This part joins the upright frame of an indoor reception robot to its equipment deck, a 4 mm aluminium plate. Measured from the frame's centre on the deck, two upright steel tubes, 20 mm square with 2 mm walls, stand on it at x ±45, y 0, and posts with M8 threads stand under holes in the deck at x ±45, y ±65; cable grommets and a computer leave it the area within x ±81 and from y -127 to 82. A 50 N push high on the robot reaches it as 39 N m in any direction, the tubes are powder coated together with it, and 120 are needed a year.

The tubes are steel, so a foot of S235 can be welded straight to them. It is a flat plate, 120 × 160 × 5 mm, cut by laser with no further shaping.

A slanting push is the hard case. Straight sideways, a push pulls on one tube with 39,000 / 90 = 433 N, midway between two screws 130 mm apart, so each screw takes 217 N. Straight from the front or back, it loads each screw with 39,000 / (2 × 130) = 150 N. About 35° off sideways the two add up to √(217² + 150²) = 264 N on one screw. At the tube's face that bends the plate with 264 N × 55 mm = 14.5 N m; over half the plate's width, 60 × 5 mm, the stress is about 58 MPa, well below the steel's 235.

Four 9 mm holes take M8 screws, which pass through the deck into the posts and clamp all three together. Each hole keeps 15 mm from its centre to the edges. An 8 mm hole under each tube vents it during welding and in the coating oven. The outline stays 2 mm clear of the nearest grommet.

The part in FreeCAD (millimetres):

```python
"""Mast foot."""

import FreeCAD as App
import Part
from FreeCAD import Vector

MAST_POSTS = [(x, y) for x in (-45, 45) for y in (-65, 65)]
MAST_X = 45
MAST_FOOT = (120, 160)
FOOT_T = 5
METRIC = {3: (0.5, 3.4, 2.5, 5.5), 4: (0.7, 4.5, 3, 7), 5: (0.8, 5.5, 4, 8.5), 6: (1, 6.6, 5, 10), 8: (1.25, 9, 6, 13), 10: (1.5, 11, 8, 16)}


def clear(size):
    return METRIC[size][1] / 2


def rounded(width, height, radius, thickness):
    box = Part.makeBox(width, height, thickness, Vector(-width / 2, -height / 2, 0))
    corners = [e for e in box.Edges if abs(e.CenterOfMass.z - thickness / 2) < 1e-6]
    return box.makeFillet(radius, corners)


thickness = FOOT_T
holes = {2 * clear(8): MAST_POSTS, 8: [(-MAST_X, 0), (MAST_X, 0)]}

plate = rounded(*MAST_FOOT, 12, thickness)
for diameter, places in holes.items():
    for x, y in places:
        plate = plate.cut(Part.makeCylinder(diameter / 2, thickness + 2, Vector(x, y, -1)))

result = plate
Part.show(result)
```
